A mower's deck slides up and down on two upright posts that move with it. Your part stands each post on the deck.

Zero is the deck's upper face, on the post's axis. The deck is 4.76 mm steel with a 12 mm hole here. The post is a hard-chromed 20 mm shaft with an M10 thread in its lower end, and an M10 x 30 bolt comes up through the deck. The post must be free to shift slightly until that bolt is tight.

The bush that guides the post can be 240 mm above the deck. On a steep slope the deck pushes sideways with up to 450 N a post, so count on 108 N m at the deck. With the deck raised, there is 100 mm of room under the bush.

Wet grass and fertiliser reach it. Yearly need: 600.

The difficulty is the thin deck: 108 N m has to pass from a 20 mm shaft into 4.76 mm plate. A wide sole spreads it. At 76 mm across, the sole's edge presses with 108 / 0.038 = 2.8 kN; a foot only 40 mm wide would press with 5.4 kN on a much smaller patch.

The sole is 8 mm thick and runs up in a cone to a socket, which tapers to 34 mm across at the top. The whole foot is 38 mm high, well within the room. Its bore is 20.04 mm, a close fit on the shaft, and 32 mm deep, so the socket holds the post upright and not the bolt alone.

A 6 mm floor with an 11 mm hole lies under the post. The bolt draws post, foot and deck together through it, and about 19 mm of thread remain in the post.

It is round throughout, so I turn it from free-cutting bar and zinc plate it.

The part in FreeCAD (millimetres):

```python
"""Guide foot. A socket with a wide sole, which spreads a push on the deck from the guide rod into the plate."""

import FreeCAD as App
import Part
from FreeCAD import Vector

CLEAR = {3: 3.4, 4: 4.5, 5: 5.5, 6: 6.6, 8: 9, 10: 11, 12: 13.5, 16: 17.5}  # clearance holes
SHAFT_D = 20
GUIDE_FOOT, GUIDE_FLOOR = (76, 38), 6  # diameter and height, and its floor under the rod


def half_section(*points):
    """Half the section of a turned piece, as (radius, z), to revolve about Z."""
    corners = [Vector(r, 0, z) for r, z in points]
    return Part.Face(Part.makePolygon(corners + corners[:1]))


(sole, height), bore, hole = GUIDE_FOOT, SHAFT_D / 2 + 0.02, CLEAR[10] / 2
foot = half_section(
    (hole, 0), (sole / 2, 0), (sole / 2, 8), (20, 14), (17, height),
    (bore + 0.5, height), (bore, height - 0.5), (bore, GUIDE_FLOOR), (hole, GUIDE_FLOOR),
).revolve(Vector(0, 0, 0), Vector(0, 0, 1), 360)

result = foot
Part.show(result)
```
